An optical sensor board behind each rack seat of a plate-handling robot needs a cover against spills and ethanol, which also stops emitters shining straight into their neighbouring receivers. From the board's centre and front face, the board spans x = ±65 mm from y = -18 to 2 and ±43 mm up to y = 18, with M3 holes at (±30.5, 13), chips needing 3.5 mm of height within (±54, -16.5 to -5) and (-33 to 12, -5 to 8), and optical elements needing 5 mm spaces at (-23, 15), (-17, 15), (17, 0), (23, 0), (±38, 8.5), (±38, 14.5), (±59.5, -14.5) and (±59.5, -8.5). Beyond x = ±47 a wall stands 5.4 mm in front of the board, but the outermost pairs look at the plates' rear corners through slots in it, from x = ±55.75 to ±65.35, and the rack's seat begins 26.5 mm ahead; 400 a year.

Twelve elements need a light path each, and four of them look through deep slots. That gives a flat plate with two long snouts and many small bores, which I sinter in black PA12: at 400 a year it needs no mould, and nylon stands ethanol. Every light bore is open at both ends, so the powder comes out.

The plate is 5 mm thick, inside the 5.4 mm available. The snouts reach 25.5 mm, 1 mm short of the rack's seat, and keep the light's way dark almost to the plate. They are 6.5 mm wide, which leaves 1.5 mm of wall beside a 3.5 mm bore and 0.5 mm to the slot's nearer side.

In each snout, the wall between the two bores ends 12 mm from the board. From there to the tip, a gap 3 mm wide joins them into one opening, 9.5 mm long. Separate bores to the tip would be 22 mm long in their narrow part, so light that misses the black walls would leave at a slope of 3.5 in 22 at most. By the plate's wall, 4.9 mm beyond the snout, it would spread 0.8 mm past the bore's edge, but the emitter's spot and the receiver's view must each spread 1.25 mm to meet. With the shorter wall, the narrow part is 8.5 mm long, and a slope of 3.5 in 8.5 over the 18.4 mm from there to the plate's wall spreads each by up to 7.6 mm toward the other, so they overlap on the plate.

Each element sits in a 5 mm bore, 3.5 mm deep, that narrows to 3.5 mm. At 6 mm spacing, 1 mm of nylon stands between the two elements of a pair, and 2.5 mm between their bores ahead.

A 3.5 mm recess clears the chips under a 1.5 mm skin. The rim overhangs the board by 0.5 mm at the sides and 1 mm above and below.

CAD program (FreeCAD, mm):

```python
"""Sensor hood."""

import FreeCAD as App
import Part
from FreeCAD import Vector

CLEAR = {2.5: 2.9, 3: 3.4, 4: 4.5, 5: 5.5}  # clearance holes
SINK = {3: 6.5, 4: 8, 5: 10}  # counterbores
BOARD_T = 1.6
SENSOR_WALL = 74
SENSOR_HOLES = [(-30.5, 13), (30.5, 13)]
SENSOR_GAP = 1
RACK_EYE = 38
NOTCH_EYE = 59.5
SENSOR_EDGE, HOOD_T, HOOD_SEAT, SNOUT_W = [(65, -18), (65, 2), (43, 2), (43, 18)], 5, 2.5, 6.5
EYES = {"PLATE": [(-23, 15), (-17, 15)], "LOW_PLATE": [(23, 0), (17, 0)],  # emitter and receiver; the plate sensors look past the robot's arm
        **{"RACK_" + side: [(s * RACK_EYE, 14.5), (s * RACK_EYE, 8.5)] for side, s in (("L", -1), ("R", 1))},
        **{"NOTCH_" + side: [(s * NOTCH_EYE, -14.5), (s * NOTCH_EYE, -8.5)] for side, s in (("L", -1), ("R", 1))}}
WALL_T = 1.5
SHAFT_Y = 43.2
WALL_Y = SHAFT_Y + WALL_T
SEAT_Y = WALL_Y + 0.2


def holes(d, start, end, at):
    """Cylinders at points of a plane, between two heights over it."""
    return [Part.makeCylinder(d / 2, end - start, Vector(x, y, start)) for x, y in at]


def outline(*corners):
    """A polygon."""
    points = [Vector(x, y, 0) for x, y in corners]
    return Part.Face(Part.makePolygon(points + points[:1]))


def slot(x, y, length, width):
    """A slot along y, its length taken between the centres of its ends."""
    r, low, high = width / 2, y - length / 2, y + length / 2
    a, b = Vector(x + r, low, 0), Vector(x + r, high, 0)
    c, d = Vector(x - r, high, 0), Vector(x - r, low, 0)
    return Part.Face(Part.Wire([
        Part.LineSegment(a, b).toShape(),
        Part.Arc(b, Vector(x, high + r, 0), c).toShape(),
        Part.LineSegment(c, d).toShape(),
        Part.Arc(d, Vector(x, low - r, 0), a).toShape(),
    ]))


def symmetric(*half):
    """The corners of a right half, followed by those of the left."""
    return [*half, *[(-x, y) for x, y in reversed(half)]]


def both(points):
    return [(s * x, y) for s in (1, -1) for x, y in points]


eyes, snout = [eye for pair in EYES.values() for eye in pair], SENSOR_WALL - SENSOR_GAP - BOARD_T - SEAT_Y - 1
hood = outline(*symmetric(*[(x + 0.5, y + (1 if y > 0 else -1)) for x, y in SENSOR_EDGE])).extrude(Vector(0, 0, HOOD_T))
for x, y in both([(NOTCH_EYE, -11.5)]):
    hood = hood.fuse(slot(x, y, 6, SNOUT_W).extrude(Vector(0, 0, snout)))
hood = hood.removeSplitter()

# room for the chips
chips = outline((-54, -16.5), (54, -16.5), (54, -5), (12, -5), (12, 8), (-33, 8), (-33, -5), (-54, -5))
hood = hood.cut(chips.extrude(Vector(0, 0, HOOD_T - 1.5)))
hood = hood.cut(holes(5, 0, 3.5, eyes))
hood = hood.cut(holes(3.5, 0, snout, eyes))
for x, y in both([(NOTCH_EYE, -11.5)]):  # joins a snout's two bores, so that the receiver sees the emitter's spot on the plate
    hood = hood.cut(Part.makeBox(3, 6, snout - 12, Vector(x - 1.5, y - 3, 12)))
hood = hood.cut(holes(CLEAR[3], 0, HOOD_T, SENSOR_HOLES))
hood = hood.cut(holes(SINK[3], HOOD_SEAT, HOOD_T, SENSOR_HOLES))

result = hood.removeSplitter()
Part.show(result)
```
